On a folding quadcopter arm, a hand-turned collar slides 10.5 mm outward along a 28 mm sleeve when released, and something fixed must end that travel 20.1 mm from the sleeve's inner face without keeping the collar from ever coming back for service. The sleeve ends at 35 mm and holds a bonded 25 x 23 mm carbon tube; sleeve and tube share a 3.1 mm cross hole at 29 mm, level and square to the arm, through which the tube should also be pinned. The collar's tail, 33 mm in bore, passes over this part, its 28.1 mm inner land strikes it with no more than a hand's force, and 1,600 are needed each year in open weather.

One ring does both jobs. It is 14.9 mm long, from the collar's stopping point to the end of the sleeve, and its inner face meets the collar's land. A bore of 28.06 mm slides onto the sleeve. The outside is 32.4 mm, so the collar's tail passes with 0.3 mm all round; the first 5 mm is a 30.5 mm neck.

Two opposite M3 threads stand 8.9 mm from the inner face, in line with the cross hole. Their set screws reach through sleeve and tube wall, so they hold the ring and back up the tube's bond. They tighten against nothing, so each is set just below the ring's outside and kept there by medium thread locker. The 2.17 mm wall gives each about four turns of thread. With the motor pod and the screws removed, the ring slides off, and the collar can follow.

It is turned from aluminium 6061-T6 tube stock and anodised against weather. Four shallow notches are milled in its outer end.

The model, in FreeCAD:

```python
"""Stop ring. z runs outward along the arm from the ring's inner face, which stands 20.1 mm from the sleeve's; y lies along the cross hole."""

import math
import FreeCAD as App
import Part
from FreeCAD import Vector

LOCK_PITCH = 1.5
FLANGE_T = 3
SLEEVE_D = 28
SLEEVE_L = 35
COLLAR_LAND = 6.6
LOCK_TURNS = 7
STOP_RING_D, STOP_RING_NECK, NOTCHES, NOTCH_D, NOTCH_DEPTH, NOTCH_L = 32.4, (30.5, 5), 4, 10, 1.5, 5
TUBE_SCREW_X = 29


def polar(r, degrees):
    return r * math.cos(math.radians(degrees)), r * math.sin(math.radians(degrees))


STOP_RING_X = FLANGE_T + COLLAR_LAND + LOCK_TURNS * LOCK_PITCH
STOP_RING_BORE, STOP_RING_L, STOP_RING_TAP = SLEEVE_D + 0.06, SLEEVE_L - STOP_RING_X, TUBE_SCREW_X - STOP_RING_X


def notches():
    return [polar(STOP_RING_D / 2 - NOTCH_DEPTH + NOTCH_D / 2, 360 * (k + 0.5) / NOTCHES) for k in range(NOTCHES)]


neck = Part.makeCylinder(STOP_RING_NECK[0] / 2, STOP_RING_NECK[1])
rim = Part.makeCylinder(STOP_RING_D / 2, STOP_RING_L - 0.8 - STOP_RING_NECK[1], Vector(0, 0, STOP_RING_NECK[1]))
bevel = Part.makeCone(STOP_RING_D / 2, STOP_RING_D / 2 - 0.8, 0.8, Vector(0, 0, STOP_RING_L - 0.8))
bore = Part.makeCylinder(STOP_RING_BORE / 2, STOP_RING_L + 2, Vector(0, 0, -1))
part = neck.multiFuse([rim, bevel]).removeSplitter().cut(bore)
# The seam of the round faces lies in a notch, so that it does not split the bevel
part.rotate(Vector(0, 0, 0), Vector(0, 0, 1), 180 / NOTCHES)

for x, y in notches():
    part = part.cut(Part.makeCylinder(NOTCH_D / 2, NOTCH_L, Vector(x, y, STOP_RING_L - NOTCH_L)))
part = part.cut(Part.makeCylinder(3 / 2, 2 * STOP_RING_D, Vector(0, -STOP_RING_D, STOP_RING_TAP), Vector(0, 1, 0)))

result = part.removeSplitter()
Part.show(result)
```
